The robot's hands are solid rubber with fixed fingers. Inside each one something stiff has to carry the load back into the forearm; that is your part. 4,000 a year, one shape for both hands.

Measure along the forearm from the wrist joint. The forearm is a two-part shell that ends at 112 mm, where it is 38 mm wide inside. Two M3 screws cross it at 88 and 102 mm, on the centre line, and draw the shell's bosses on to your part from both sides. The rubber begins at 112.5 mm. At 176 mm the palm is 84 mm wide and 27 thick, and the fingers bend away from 184 mm on.

A tool of 2 kg is strapped round the palm at 152 mm. It may pull in any direction, and must not drag the rubber off.

A flat plate does this: the bosses clamp its faces, and it needs no bend. It is laser-cut from 4 mm 5052-H32 and tumbled, so that no sharp edge cuts the rubber.

The worst pull is square to the plate. At the outer screw it gives 19.6 N x 50 mm = 0.98 N m. The plate is 29 mm wide there, 25 beside the hole, so the stress is 980 / (25 x 4² / 6) = 15 MPa. The rest is reserve for falls on the hand.

The plate widens from 24 mm at its root, which fits the shell, to 48 mm in the palm, where it spreads the load. It ends at 180 mm, before the fingers bend. Rubber fills two holes, 12 mm at 135 and 14 mm at 162, and is locked there even if its bond fails. The screw holes are 4 mm.

CAD program (CadQuery, mm):

```python
"""Hand core."""

import math
import cadquery as cq

CLEAR = {2: 2.4, 2.5: 2.9, 2.9: 3.2, 3: 3.4, 4: 4.5}


def polar(x, y, r, angle):
    return (x + r * math.cos(math.radians(angle)), y + r * math.sin(math.radians(angle)))


HAND_CORE_T = 4  # a plate inside the rubber hand
HAND_SCREWS = (88, 102)
HAND_CORE = [(84, 8, 4), (172, 16, 8)]  # corner circles (x, y, radius), mirrored across X

# The taut line round the corner circles
(xa, ya, ra), (xb, yb, rb) = HAND_CORE
normal = math.degrees(math.atan2(yb - ya, xb - xa) + math.acos((ra - rb) / math.hypot(xb - xa, yb - ya)))
ax, ay = polar(xa, ya, ra, normal)
bx, by = polar(xb, yb, rb, normal)

result = (
    cq.Workplane("XZ")
    .moveTo(xa - ra, -ya)
    .lineTo(xa - ra, ya)
    .tangentArcPoint((ax, ay), relative=False)
    .lineTo(bx, by)
    .tangentArcPoint((xb + rb, yb), relative=False)
    .lineTo(xb + rb, -yb)
    .tangentArcPoint((bx, -by), relative=False)
    .lineTo(ax, -ay)
    .tangentArcPoint((xa - ra, -ya), relative=False)
    .close()
    .pushPoints([(x, 0) for x in HAND_SCREWS])
    .circle((CLEAR[3] + 0.6) / 2)
    .pushPoints([(135, 0)])
    .circle(12 / 2)
    .pushPoints([(162, 0)])
    .circle(14 / 2)
    .extrude(HAND_CORE_T / 2, both=True)
)
```
